A wheel carrier for a small race car, used at one front corner and, turned round, at the opposite rear one: 40 a year. With the origin on the wheel's axis in the brake caliper's mounting plane, x toward the steering joint, y up and z outboard, it holds a steel-ringed bearing 64 mm across from z -45 to -8, and a caliper by two M10 screws at x -62, y ±35, with the brake disc turning from z 12 outward. Three ball joints with upright 10 mm bores, 30 mm over their spacers, sit at (0, -106, -46), (0, 114, -77) and (85, 0, -76); the first two lie in housings 40 mm across, the third in an eye of 28 mm. The lower joint takes 2.2 kN sideways and 1.4 kN down, the upper 1.0 kN sideways, the steering joint 2.9 kN along z, and the bearing may reach 70 °C.

At 40 a year a casting pattern wouldn't pay, so this is milled from a 6061-T6 block in two set-ups. A 20 mm spine joins everything, with an 88 mm boss round the bearing. It is weakest where it narrows toward the lower joint: the two loads there bend it with about 112 N m, which makes some 45 MPa.

Aluminium grows more than the steel ring: about 0.035 mm over 64 mm when 50 °C warmer. The seat is therefore bored 0.07 mm under size, and stays tight at 70 °C. A shoulder stops the bearing inboard, and a groove for a circlip outboard.

Each joint gets a fork with a 30.2 mm gap and a 1 mm lead-in, so its bolt is held on both sides. The bolt holes are drilled and reamed in a jig. The upper and steering forks stand on solid towers, because their joints lie far inboard. Their slots start at z -53, which leaves 4 mm behind the upper joint's housing.

The part in CadQuery (millimetres):

```python
"""Upright A."""

import math
import cadquery as cq

HUB_Z = 298  # the tyre's radius
LOW_Z = 192
MID_Z = 412
LOW_BALL_Y = 470
KINGPIN_LEAN = 8
TOP_BALL_Y = LOW_BALL_Y - (MID_Z - LOW_Z) * math.tan(math.radians(KINGPIN_LEAN))
STEER_ARM, STEER_BALL_Y = 85, 440
JOINT_W = 30
JOINT_BOLT = 10
FORK_GAP, FORK_W, FORK_LEAD = JOINT_W + 0.2, 52, 1  # the milled forks, reamed H7 for an ISO 7379 screw whose shoulder carries both ears
UPRIGHT_Y = 516
SPINE_T, BOSS_D, BOSS_H, EAR_W, EAR_TIP, TOWER_H, ARM_W = 20, 88, 49, 34, 15, 53, 28
BEARING_OD = 64
BEARING_W = 37
BEARING_Z = -8
BEARING_THROAT = 57
BEARING_SEAT = BEARING_OD - 0.07
CLIP_GROOVE, CLIP_GROOVE_W = 67, 2.15  # DIN 472, 64 x 2; its lip is 4.5 at least
CALIPER_HOLES = ((-62, -35), (-62, 35))

CLEVISES = ((0, LOW_Z - HUB_Z, LOW_BALL_Y - UPRIGHT_Y, EAR_W), (0, MID_Z - HUB_Z, TOP_BALL_Y - UPRIGHT_Y, EAR_W), (STEER_ARM, 0, STEER_BALL_Y - UPRIGHT_Y, ARM_W))
CLEVIS_HALF = FORK_W / 2
EAR_TIPS = (LOW_BALL_Y - UPRIGHT_Y - EAR_TIP, *[STEER_BALL_Y - UPRIGHT_Y - EAR_TIP] * 2)
UPRIGHT_WINDOWS = (((0, 66), 20), ((57, 0), 14), ((-57, 0), 14))


def fork(body, x, y, width, floor, tip, ball):
    """Cuts the slot between two ears, with its lead-in, and the hole for their bolt, which runs along y."""
    half = FORK_GAP / 2
    side = [(half, floor), (half, tip + FORK_LEAD), (half + FORK_LEAD, tip)]
    slot = (
        cq.Workplane("YZ", origin=(x, y, 0))
        .polyline([*side, *[(-a, z) for a, z in side[::-1]]])
        .close()
        .extrude(width, both=True)
    )
    bolt = cq.Workplane("XZ", origin=(x, y, ball)).circle(JOINT_BOLT / 2).extrude(CLEVIS_HALF, both=True)
    return body.cut(slot).cut(bolt)


def upright_spine():
    end, arm, side = EAR_W / 2 + 2, STEER_ARM + ARM_W / 2 + 2, CLEVIS_HALF + 2
    low, top = CLEVISES[0][1], CLEVISES[1][1]
    corners = [(-end, low - side, 4), (end, low - side, 4), (end, low + side, 20), (42, -side - 6, 20), (arm, -side, 4), (arm, side, 4), (42, side + 6, 20),
               (end, top - side, 20), (end, top + side, 4), (-end, top + side, 4), (-end, top - side, 20), (-36, 47, 14), (-74, 47, 12), (-74, -47, 12), (-36, -47, 14), (-end, low + side, 20)]
    spine = cq.Workplane("XY").polyline([(x, y) for x, y, r in corners]).close().extrude(-SPINE_T)
    for x, y, r in corners:
        spine = spine.edges(cq.selectors.NearestToPointSelector((x, y, -SPINE_T / 2))).fillet(r)
    return spine


boss = cq.Workplane("XY", origin=(0, 0, -BOSS_H)).circle(BOSS_D / 2).extrude(BOSS_H - SPINE_T)
upright = upright_spine().union(boss)

for (x, y, z, width), tip in zip(CLEVISES, EAR_TIPS):
    ears = (
        cq.Workplane("XY", origin=(x, y, -SPINE_T))
        .rect(width, FORK_W)
        .extrude(tip + SPINE_T)
        .edges("|Z")
        .fillet(3)
    )
    upright = fork(upright.union(ears), x, y, width, -TOWER_H if z < -TOWER_H else -SPINE_T, tip, z)

bore = (
    cq.Workplane("XZ")
    .polyline([
        (0, 0),
        (BEARING_SEAT / 2 + 0.5, 0),
        (BEARING_SEAT / 2, -0.5),
        (BEARING_SEAT / 2, BEARING_Z - BEARING_W),
        (BEARING_THROAT / 2, BEARING_Z - BEARING_W),
        (BEARING_THROAT / 2, -BOSS_H),
        (0, -BOSS_H),
    ])
    .close()
    .revolve(360, (0, 0, 0), (0, 1, 0))
)
groove = cq.Workplane("XY", origin=(0, 0, BEARING_Z)).circle(CLIP_GROOVE / 2).extrude(CLIP_GROOVE_W)
upright = upright.cut(bore).cut(groove)

for at, d in (*UPRIGHT_WINDOWS, *[(at, 10.5) for at in CALIPER_HOLES]):
    upright = upright.cut(cq.Workplane("XY").center(*at).circle(d / 2).extrude(-SPINE_T))

result = upright
```
